This intermediate gear of a micro servo shares its axis with the output. A 0.98 mm stainless shaft, turning slowly with the output, runs through it, and the gear spins on that shaft at up to about 830 rpm.

Take the boss face beneath it as zero. The output gear's underside is at 2.69 mm and may press down on this gear when someone fits a horn.

Both neighbours lie on one side, at 4.22 mm centres that include 0.02 mm for backlash, with 25° flanks:
- driving pinion: 14 teeth, module 0.15 mm, shift +0.25, from −0.21 to 0.84 mm; reduce 3 : 1;
- driven wheel: 30 teeth, module 0.2 mm, shift −0.2, from 1.09 to 2.44 mm; reduce 2.5 : 1.

The walls are 3.5 mm from the axis. Stall torque is 10.6 mN·m. Annual quantity: 100,000, in grease.

Besides its teeth, this gear has to act as a spacer: a push on the output travels through it to the boss. I therefore carry the pinion right up to 0.04 mm below the output gear, with the same float underneath. The whole gear is 2.61 mm long.

The ratios give a 42-tooth wheel, 6.6 mm across and 0.8 mm thick, and a 12-tooth pinion of module 0.2. The coarser module is for the load there, about 10.6 / 1.2 = 9 N. Some 0.5 mm of plastic remains between its roots and the bore.

Acetal suits the greased steel shaft. The bore is only 2.6 diameters long, so it is moulded straight to 1.0 mm round a polished core pin, made about 2% oversize for shrinkage. It is not drilled afterwards: a drill could use up the whole play and wander off the teeth's axis. That leaves 0.02 mm of play on the shaft, with a lead-in at the lower mouth.

The model, in CadQuery:

```python
"""Gear 3. Its underside is z = 0, which lies 0.04 mm above the boss face."""

from math import acos, cos, degrees, pi, radians, sin, tan
import cadquery as cq

FLOAT, LEAD_IN = 0.04, 0.1  # end float at each thrust face, and the chamfer at each mouth


class Teeth:
    def __init__(self, count, module, shift, tip, foot):
        self.count, self.module, self.shift, self.tip, self.foot = count, module, shift, tip, foot


def mesh(counts, module, shift, tips, feet):
    return Teeth(counts[0], module, shift, tips[0], feet[0]), Teeth(counts[1], module, -shift, tips[1], feet[1])


PRESSURE_ANGLE = 25
_, WHEEL_3 = mesh((14, 42), 0.15, 0.25, (1.3, 1), (0.7, 1.05))
PINION_3, _ = mesh((12, 30), 0.2, 0.2, (1.25, 0.95), (0.6, 1))
FACE_3 = 0.8
FACE_4 = 1.35
LAYER_GAP = 0.25


def tip_radius(teeth):
    return teeth.module * (teeth.count / 2 + teeth.tip)


SHAFT_BORE = 1


def polar(radius, angle):
    return radius * cos(radians(angle)), radius * sin(radians(angle))


def toothed(teeth, tooth_at):
    """An involute spur outline with full round roots, and a tooth centred on the angle tooth_at."""
    count, module, shift, foot = teeth.count, teeth.module, teeth.shift, teeth.foot
    pressure, pitch_r = radians(PRESSURE_ANGLE), module * count / 2
    base_r, foot_r, tip_r = pitch_r * cos(pressure), pitch_r - module * foot, tip_radius(teeth)

    def roll(radius):
        return acos(min(base_r / radius, 1))

    def half_angle(radius):
        return degrees((pi / 2 + 2 * shift * tan(pressure)) / count + tan(pressure) - pressure - tan(roll(radius)) + roll(radius))

    half_gap = radians(180 / count - half_angle(foot_r))
    lean = half_gap + roll(foot_r)
    root_r = foot_r * (cos(half_gap) - sin(half_gap) * (1 - sin(lean)) / cos(lean))
    radii = [foot_r + (tip_r - foot_r) * k / 5 for k in range(6)]
    outline = cq.Workplane("XY").moveTo(*polar(foot_r, tooth_at - half_angle(foot_r)))
    for k in range(count):
        middle = tooth_at + k * 360 / count
        rising, falling = ([polar(r, middle + side * half_angle(r)) for r in radii] for side in (-1, 1))
        outline = (
            outline.spline(rising[1:], includeCurrent=True)
            .threePointArc(polar(tip_r, middle), falling[-1])
            .spline(falling[-2::-1], includeCurrent=True)
            .threePointArc(polar(root_r, middle + 180 / count), polar(foot_r, middle + 360 / count - half_angle(foot_r)))
        )
    return outline.close()


def gap_at(teeth, angle):
    return toothed(teeth, angle + 180 / teeth.count)


def bore(diameter, depth):
    """A hole going up, with a lead-in at its mouth, which is z = 0."""
    radius = diameter / 2
    return (
        cq.Workplane("XZ")
        .polyline([(0, 0), (radius + LEAD_IN, 0), (radius, LEAD_IN), (radius, depth), (0, depth)])
        .close()
        .revolve(360, (0, 0), (0, 1))
    )


lower = toothed(WHEEL_3, 0)
lower_face = FACE_3
upper = gap_at(PINION_3, 0)
upper_face = FACE_4 + 2 * LAYER_GAP - FLOAT
bore_d = SHAFT_BORE

gear = (
    lower.extrude(lower_face)
    .union(upper.extrude(upper_face).translate((0, 0, lower_face)))
    .cut(bore(bore_d, lower_face + upper_face))
)

result = gear
```
